Suction cups hang from the tubes of a robot's gripper on short arms. At each tube we need a fitting that holds one arm, and that a setter can slide along the tube and turn to suit another panel.

The tube is aluminium, 30 outside with a 3 mm wall. The arm ends in an M12 stud, 19 long, and its shoulder must seat 46 from the tube's axis, square to it. The cup hangs 111 to the side of the tube. A cup that is torn off its panel pulls with 230 N, so the fitting must not turn on the tube under 26 N m.

Panels are moved every few seconds, and what hangs out here is accelerated each time. Setters carry hex keys. The number is 1,200 a year.

To slide, turn and then hold, the fitting grips the tube by friction: a block with a 30 mm bore, a 2 mm slit on one side and one M8 screw across it. At only 10 kN the screw gives at least 2 x 10,000 x 0.15 x 15 mm = 45 N m, against 26. It lies 27 from the tube's axis, which leaves 7.5 mm of metal between its hole and the bore.

The screw passes a 9 mm hole down to the slit and threads into the far half, so a hex key from one side is enough and there is no nut to drop.

The block is 86 x 42 and 30 thick, which spreads the grip along the thin tube. Its other end is 46 from the axis and has an M12 thread, 22 deep, which takes the whole stud and stops short of the bore.

It is milled from 6061-T6 flat bar, for low mass, then tapped, slit and anodised.

The part in CadQuery (millimetres):

```python
"""Branch clamp."""

import math
import cadquery as cq

G14, G18, M16_FINE, M36_FINE = 13.16, 9.73, 15.97, 35.97  # major diameters: ISO 228 pipe threads, M16x1.5 and M36x1.5
PITCH = {3: 0.5, 4: 0.7, 5: 0.8, 6: 1, 8: 1.25, 10: 1.5, 12: 1.75, 16: 2, 20: 2.5, 24: 3, 80: 2, G14: 1.337, G18: 0.907, M16_FINE: 1.5, M36_FINE: 1.5}
CLEAR = {3: 3.4, 4: 4.5, 5: 5.5, 6: 6.6, 8: 9, 10: 11, 12: 13.5, 16: 17.5, 20: 22, 24: 26}  # ISO 273, medium


def side(y, x=0, z=0, way=0):
    """A face that looks along y: away from the middle, or the given way."""
    return cq.Plane((x, y, z), (1, 0, 0), (0, math.copysign(1, way or y), 0))


def core_drill(d):
    return round(d - PITCH[d] + 0.001, 1)


def run_out(d):
    return 3 * PITCH[d]


def tapped(x, d, depth, point=140):
    """A tapped hole's tool, on the x axis, that goes in from x towards -x. point: the drill's angle."""
    core = core_drill(d) / 2
    floor = x - depth - run_out(d)
    tip = floor - core / math.tan(math.radians(point / 2))
    return (
        cq.Workplane("XY")
        .polyline([(x, 0), (x, d / 2), (x - depth, d / 2), (x - depth, core), (floor, core), (tip, 0)])
        .close()
        .revolve(360, (0, 0), (1, 0))
    )


YOKE_T = 30
SIDE_ROD_D = 30
SLIT = 2
BRANCH_CLAMP_END = 46

# rod bore, with a flat floor and a lead-in chamfer
r, lead, z = SIDE_ROD_D / 2, 1, YOKE_T / 2
rod_bore = (
    cq.Workplane("XZ")
    .polyline([(0, z), (r + lead, z), (r, z - lead), (r, -z - 0.5), (0, -z - 0.5)])
    .close()
    .revolve(360, (0, 0), (0, 1))
)

clamp = (
    cq.Workplane("XY")
    .box(BRANCH_CLAMP_END + 40, 42, YOKE_T)
    .edges("|Z")
    .fillet(5)
    .translate(((BRANCH_CLAMP_END - 40) / 2, 0, 0))
    .cut(cq.Workplane("XY").box(60, SLIT, YOKE_T).translate((-30, 0, 0)))
    .cut(rod_bore)
)

# pinch screw: clearance down to the slit, thread beyond it
clamp = cq.Workplane(side(21, x=-27)).add(clamp.val()).pushPoints([(0, 0)]).cboreHole(8, CLEAR[8], 21)

# branch thread
clamp = clamp.cut(tapped(BRANCH_CLAMP_END, 12, 22))

result = clamp
```
